The black plastic nose of a delivery vehicle hides the lower edge of a painted aluminium strip behind it. Between the strip's front and the inside of the nose is a gap of 8.25 mm. A knee or hand pressing on the nose's thin upper edge with some 200 N would push it in, and it would rattle on rough streets. A spacer is wanted at the middle and 200 mm to each side. Both faces are gently curved, with a radius of about 5.6 m, and overlap over some 20 mm of height. Rain gets in, and nobody should notice the spacer through the seam. That makes 600 a year.

The gap fixes the thickness: 6 mm of hard plastic, and on its front a facing of black self-adhesive polyester felt, 3 mm thick, which the nose squeezes to 2.25 mm. A bare spacer of 8 mm would leave 0.25 mm of play, and the nose could still tap on the hard plastic. Felt of 0.5 mm would lose touch as soon as a nose stood more than 0.25 mm too far out, and a plastic part of this size easily does; the thick felt follows it for 0.75 mm. The nose slides over the felt when it is fitted, and a knee can push it in by less than 2.25 mm before the spacer stops it. Over a length of 30 mm the curve departs from flat by only 0.02 mm, so the spacer can be flat.

I mill it from 6 mm black ABS sheet; a laser would melt and char so thick an edge, and ABS gives off hydrogen cyanide when it burns. It doesn't rust, doesn't scratch the paint as metal would, and stays invisible in the seam. Gluing it to the strip needs no hole in the painted face.

The outline is 30 x 16 mm with 3 mm corners. The 16 mm fit within the 20 mm of overlap, and 200 N on this face is only about 0.4 MPa.

CAD program (FreeCAD, mm):

```python
"""Nose pad."""

import FreeCAD as App
import Part
from FreeCAD import Vector


def block(x0, x1, y0, y1, z0, z1, radius=0):
    solid = Part.makeBox(x1 - x0, y1 - y0, z1 - z0, Vector(x0, y0, z0))
    if radius:
        upright = [e for e in solid.Edges if e.BoundBox.ZLength > (z1 - z0) / 2]
        solid = solid.makeFillet(radius, upright)
    return solid


NOSE_PAD_T = 6  # 3 mm of felt on its front, squeezed to 2.25, fills the rest of the gap

spacer = block(-15, 15, -8, 8, 0, NOSE_PAD_T, 3)

result = spacer
Part.show(result)
```
